In a stabilised camera mount, this part turns with the roll motor and carries the camera between a tilt motor and a plain pivot.

Datum: the point where the roll axis (front to rear) and tilt axis (side to side) cross. Left and right are as seen from the front.
- The roll motor's front face is 37.5 mm behind it: four M3 on a 19 mm circle at 45°, and a 10 mm hole for a lead bush.
- The tilt motor's mounting face is 46.5 mm to the left, with the same screws and an 8 mm lead hole. An M3 stop post sits 24 mm behind the tilt axis.
- On the right a 12 mm pivot bush has its flange 64 mm out.
- The tilting camera sweeps a 32.6 mm radius.
- The housing is 68 mm from the roll axis at each side, and the part rolls 40° each way.
- A 5 mm post, which doesn't roll, stands 24 mm above the roll axis and reaches 5 mm forward of the roll motor's face. The part's upper edge meets it at 42 to 43° and so stops the roll.

Tilt motor and camera weigh 0.17 kg and see up to 14 g. 150 a year.

Holding the camera at both sides keeps it from wagging on the tilt motor's bearings, so the part is a U. One piece of 2.5 mm 5052, laser-cut and bent twice, avoids joints that could slip.

Its back lies against the roll motor. The inner face is then 35 mm behind the tilt axis, 2.4 mm clear of the camera's sweep. The left arm is 30 mm high and stands on edge to the vertical load. At 14 g that load is 23 N, 36 mm ahead of the back, which twists the back to about 13 MPa.

The right side carries less, so it narrows to a bar 14 mm high and ends in a ring round the bush. Its outer corner passes 66.8 mm from the roll axis, inside the housing's 68.

Bending never puts two holes exactly in line. The bush's seat is therefore cut small and reamed to 12 mm afterwards, true to the tilt motor. Then the part is tumbled and anodised.

The model, in FreeCAD:

```python
"""Yoke. The origin is on the roll axis at the roll motor's face, 37.5 mm behind the brief's datum; x points right, y up and z forward."""

import math
import FreeCAD as App
import Part
from FreeCAD import Vector

M3_CLEAR = 3.4
STOP_R = 24
SERVO_H = 20
SERVO_BORE = 8
SERVO_HOLES_D = 19
CABLE_HOLE = 10
EYE_Y = -26.5
SHEET_T, SHEET_R = 2.5, 2.5
YOKE_Y, YOKE_H, YOKE_RIGHT, YOKE_BAR = 11, 30, 64, (5, 19)
CAMERA_LEFT = -15
CRADLE_WALL = 4
ELBOW_ROOM = 7.5
DISC_X = CAMERA_LEFT - ELBOW_ROOM
YOKE_LEFT = DISC_X - CRADLE_WALL - SERVO_H - SHEET_T
BUSH_D = 12
X, Y, Z = Vector(1, 0, 0), Vector(0, 1, 0), Vector(0, 0, 1)


def polar(r, angle):
    return r * math.cos(math.radians(angle)), r * math.sin(math.radians(angle))


SERVO_HOLES = [polar(SERVO_HOLES_D / 2, a) for a in (45, 135, 225, 315)]


def bend_section(way, width, thick=SHEET_T, radius=SHEET_R):
    """A right-angle bend in the sheet, from flat at the origin up toward way."""
    outer = thick + radius
    centre = Vector(0, -width, outer)
    ring = Part.makeCylinder(outer, width, centre, Y).cut(Part.makeCylinder(radius, width, centre, Y))
    corner = Vector(0 if way > 0 else -9, -width, outer - 9)
    return ring.common(Part.makeBox(9, width, 9, corner))


BEND_OUT = SHEET_T + SHEET_R
YOKE_REACH = YOKE_Y - EYE_Y - BEND_OUT


def yoke_plates():
    """The back, about the roll axis, and both arms, each from the end of its bend."""
    (low, high), half = YOKE_BAR, YOKE_H / 2
    left, right = YOKE_LEFT + BEND_OUT, YOKE_RIGHT - BEND_OUT
    pivot_z = BEND_OUT + YOKE_REACH

    points = [(left, -half), (half, -half), (36, low), (right, low), (right, high), (28, high), (half, half), (left, half)]
    outline = Part.makePolygon([Vector(x, y, 0) for x, y in points + points[:1]])
    back = Part.Face(outline).extrude(Z * SHEET_T)
    corners = [e for e in back.Edges
               if e.BoundBox.ZLength > SHEET_T / 2 and left + 1 < e.CenterOfMass.x < right - 1]
    back = back.makeFillet(8, corners)
    holes = [Part.makeCylinder(M3_CLEAR / 2, SHEET_T, Vector(x, y, 0), Z) for x, y in SERVO_HOLES]
    holes.append(Part.makeCylinder(CABLE_HOLE / 2, SHEET_T))
    back = back.cut(holes)

    a, b = Vector(YOKE_LEFT, -half, BEND_OUT), Vector(YOKE_LEFT, -half, pivot_z)
    c, d = Vector(YOKE_LEFT, half, pivot_z), Vector(YOKE_LEFT, half, BEND_OUT)
    outline = Part.Wire([
        Part.LineSegment(a, b).toShape(),
        Part.Arc(b, Vector(YOKE_LEFT, 0, pivot_z + half), c).toShape(),
        Part.LineSegment(c, d).toShape(),
        Part.LineSegment(d, a).toShape(),
    ])
    motor_arm = Part.Face(outline).extrude(X * SHEET_T)
    holes = [Part.makeCylinder(M3_CLEAR / 2, SHEET_T, Vector(YOKE_LEFT, y, pivot_z - x), X) for x, y in SERVO_HOLES]
    holes.append(Part.makeCylinder(SERVO_BORE / 2, SHEET_T, Vector(YOKE_LEFT, 0, pivot_z), X))
    holes.append(Part.makeCylinder(M3_CLEAR / 2, SHEET_T, Vector(YOKE_LEFT, 0, pivot_z - STOP_R), X))
    motor_arm = motor_arm.cut(holes)

    inside = YOKE_RIGHT - SHEET_T
    points = [(0, low), (12, low), (YOKE_REACH - 7, -6), (YOKE_REACH + 5, 7), (15, high), (0, high)]
    outline = Part.makePolygon([Vector(inside, y, BEND_OUT + z) for z, y in points + points[:1]])
    pivot_arm = Part.Face(outline).extrude(X * SHEET_T)
    pivot = Vector(inside, 0, pivot_z)
    pivot_arm = pivot_arm.fuse(Part.makeCylinder(BUSH_D / 2 + 3.5, SHEET_T, pivot, X))
    pivot_arm = pivot_arm.cut(Part.makeCylinder(BUSH_D / 2, SHEET_T, pivot, X)).removeSplitter()
    return back, motor_arm, pivot_arm


back, motor_arm, pivot_arm = yoke_plates()
bends = [
    bend_section(-1, YOKE_H).translated(Vector(YOKE_LEFT + BEND_OUT, YOKE_H / 2, 0)),
    bend_section(1, YOKE_BAR[1] - YOKE_BAR[0]).translated(Vector(YOKE_RIGHT - BEND_OUT, YOKE_BAR[1], 0)),
]
yoke = back.multiFuse(bends + [motor_arm, pivot_arm]).removeSplitter()

result = yoke
Part.show(result)
```
